A foam gun's lance is a thin steel tube with a plastic housing at each end, the gun's body and the foam head. This piece joins tube to housing, and is needed at both ends. The datum is the housing's end face.

- Tube: stainless 304, 16 mm outside, 1.5 mm wall. It starts 6 mm from the datum.
- Housing: glass-filled polypropylene, 20 mm across at the gun and 18.4 mm at the foam head. Its hole is 13.5 mm for the first 10.5 mm, then G1/4 thread to 41 mm, and ends at 44 mm.
- Foam passes through at up to 8 bar, without leaks.
- Side load: 20 N at the nozzle, 564 mm from the datum. The plastic thread must not take it as bending.
- The joint can be unscrewed.
- Mild cleaners, wet hands, knocks.
- 3,000 a year, two for each gun.

Plastic threads hold well in tension but poorly in bending, so I separate the duties. An 18.5 mm shoulder seats on the housing's face. Next to it a plain 13.4 mm journal, 8 mm long, fits the smooth mouth and takes the side load. Then comes a 2 mm groove for an 11 x 1.5 O-ring, and only after that 27 mm of G1/4 thread, two diameters, which holds against pressure.

At the groove the section is 11 mm outside and 6.5 mm inside. Even if it took the whole 11.5 Nm, the stress would be 100 MPa, half the proof stress of stainless 304. That steel also welds to the tube.

On the tube's side a 12.6 mm spigot, 6 mm long, centres the tube for welding, and a cone brings the shoulder down to the tube's 16 mm. The piece is turned, threaded and drilled from bar in one set-up.

The model, in CadQuery:

```python
"""Lance end."""

import cadquery as cq

G14 = 13.16
BREAK = 0.5  # half the chamfer on the thread's tip
STUD_RING, STUD_SEAT, STUD_LENGTH = 11, 13.5, 38
GROOVE = 2
STUD_NECK = 10
STUD_PLAY = 0.1
LANCE_D = 16
END_D, END_LAND, END_T, END_SPIGOT, END_L, END_BORE = 18.5, 2, 6, 12.6, 12, 6.5


def stud(thread_d, ring, seat, length):
    """A stud that hangs from a shoulder on z = 0."""
    tip = 2 * BREAK - length
    seat_d = seat - STUD_PLAY
    return (
        cq.Workplane("XZ")
        .polyline([
            (0, -length),
            (thread_d / 2 - 2 * BREAK, -length),
            (thread_d / 2, tip),
            (thread_d / 2, -STUD_NECK),
            (ring / 2, -STUD_NECK),
            (ring / 2, GROOVE - STUD_NECK),
            (seat_d / 2, GROOVE - STUD_NECK),
            (seat_d / 2, 0),
            (0, 0),
        ])
        .close()
        .revolve(360, (0, 0), (0, 1))
    )


end = (
    cq.Workplane("XZ")
    .polyline([
        (0, 0),
        (END_D / 2, 0),
        (END_D / 2, END_LAND),
        (LANCE_D / 2, END_T),
        (END_SPIGOT / 2, END_T),
        (END_SPIGOT / 2, END_L),
        (0, END_L),
    ])
    .close()
    .revolve(360, (0, 0), (0, 1))
    .union(stud(G14, STUD_RING, STUD_SEAT, STUD_LENGTH))
    .faces(">Z")
    .workplane(origin=(0, 0, END_L))
    .hole(END_BORE)
)

result = end
```
